A robot joint is held without power by a pin that rises beside its motor shaft and blocks a plate on it. Design that plate; we need 1,500 a year. The shaft is 24 mm in diameter there. A hub and a shim that turn with it squeeze the plate between two friction linings, 25 mm inside, 37 outside and 0.5 thick, glued to the plate. The gap between hub and shim is 3 mm. The plate must slip on the shaft at 1.9 Nm.

The pin's centre is 30 mm from the shaft's. Raised, it is 8 mm thick; lowered, only its 2.5 mm stem stands in the plate's plane. Its spring lifts pin and plunger, 8 g together, with about 2.2 N. The shaft turns at up to 25,250°/s when the pin comes up, and the held joint should have as little free play as that allows.

In the time t the pin rises ½ × (2.2 / 0.008) × t², about 1.6 mm in 3.4 ms. A gap between lobes must last at least that long. With three lobes the pin has 94° of free travel, or 3.7 ms at full speed. Four lobes would leave 64° and 2.5 ms, which is too short, and six 34° and 1.3 ms: the pin would be knocked back. Two would only add free play.

The lobes are 6 mm wide and reach 28.15 mm from the centre. That overlaps the raised pin by 2.1 mm and clears the lowered pin's stem by 0.6. Between them the plate is 24.5 mm in radius, 1.5 mm clear of the pin.

Its bore is round, 24.3 mm, so that it can slip on the shaft. The 3 mm gap less two linings leaves 2 mm of thickness. A flat outline like this is laser-cut, in C45, which is then hardened because the lobes strike the pin.

The part in CadQuery (millimetres):

```python
"""Large brake plate."""

import cadquery as cq

BRAKE_R = 30
BEARING_BORE = 25
BRAKE_LOBES = 3  # at the shaft's 25,250 degrees a second a gap takes 3.7 ms to pass
LOBE_W = 6
PLATE, PLATE_TOP = 10, 12
PIN_R = 4
PIN_STEM_R = 1.25

seat_r = BEARING_BORE / 2 - 0.5
thickness = PLATE_TOP - PLATE

root, tip = BRAKE_R - PIN_R - 1.5, BRAKE_R - PIN_STEM_R - 0.6

ring = cq.Workplane("XY").circle(tip).circle(seat_r + 0.15).extrude(thickness)

result = (
    cq.Workplane("XY")
    .circle(root)
    .extrude(thickness)
    .polarArray(tip / 2, 0, 360, BRAKE_LOBES)
    .box(tip, LOBE_W, thickness, centered=(True, True, False))
    .intersect(ring)
)
```
